A counter robot listens through twelve holes of 2.5 mm in the flat top of its base, and this part holds the microphone behind them. Taking the centre of the hole pattern as datum, the holes reach 11.7 mm out. The cover's underside has a round seat there, 32.1 mm across and 0.7 mm deep, and 19 mm are free below the seat. The microphone sits in a rubber boot 8 mm across and 4 mm high, and must hear all twelve holes. It is used indoors and carries no load; 30 are needed a year.

One capsule has to serve a pattern much wider than itself, so the holder needs a shallow chamber that gathers the sound. I make it a 31.6 mm disc, which the seat centres. A powder print can come out 0.3 mm too large: a 32 mm disc, with only 0.1 mm of play there, would then be 0.2 mm too wide for the seat. At 31.6 mm the play is 0.5 mm, of which the largest print leaves 0.2 mm. A recess 27.6 mm across and 2 mm deep spans every hole and leaves a 2 mm rim to glue to the cover.

From the recess a 6 mm hole leads down to a pocket of 8.1 mm, 4 mm deep, for the boot. The step between them is a ledge of about 1 mm against which the boot stops. The pocket opens downward and is 0.1 mm wider than the boot, so the boot is glued in. A 12 mm collar round the pocket leaves walls of nearly 2 mm. The whole part is 8 mm high, well within the room.

At 30 a year it is printed in black PA12 powder. That needs no tool, and the dark part doesn't show through the holes.

The model, in CadQuery:

```python
"""Microphone holder."""

import cadquery as cq

MIC_D, MIC_H = 8, 4
HOLDER_D, HOLDER_H, HOLDER_WALL = 31.6, 4, 2  # the disc has 0.5 of play in the cover's 32.1 seat

holder = (
    cq.Workplane("XY")
    .circle(HOLDER_D / 2)
    .extrude(-HOLDER_H)
    .faces(">Z")
    .workplane()
    .circle(MIC_D / 2 + HOLDER_WALL)
    .extrude(-(HOLDER_H + MIC_H))
    .faces(">Z")
    .workplane()
    .circle(HOLDER_D / 2 - HOLDER_WALL)
    .cutBlind(-(HOLDER_H - HOLDER_WALL))
    .faces(">Z")
    .workplane()
    .hole(MIC_D - 2)
    .faces("<Z")
    .workplane()
    .hole(MIC_D + 0.1, MIC_H)
)

result = holder
```
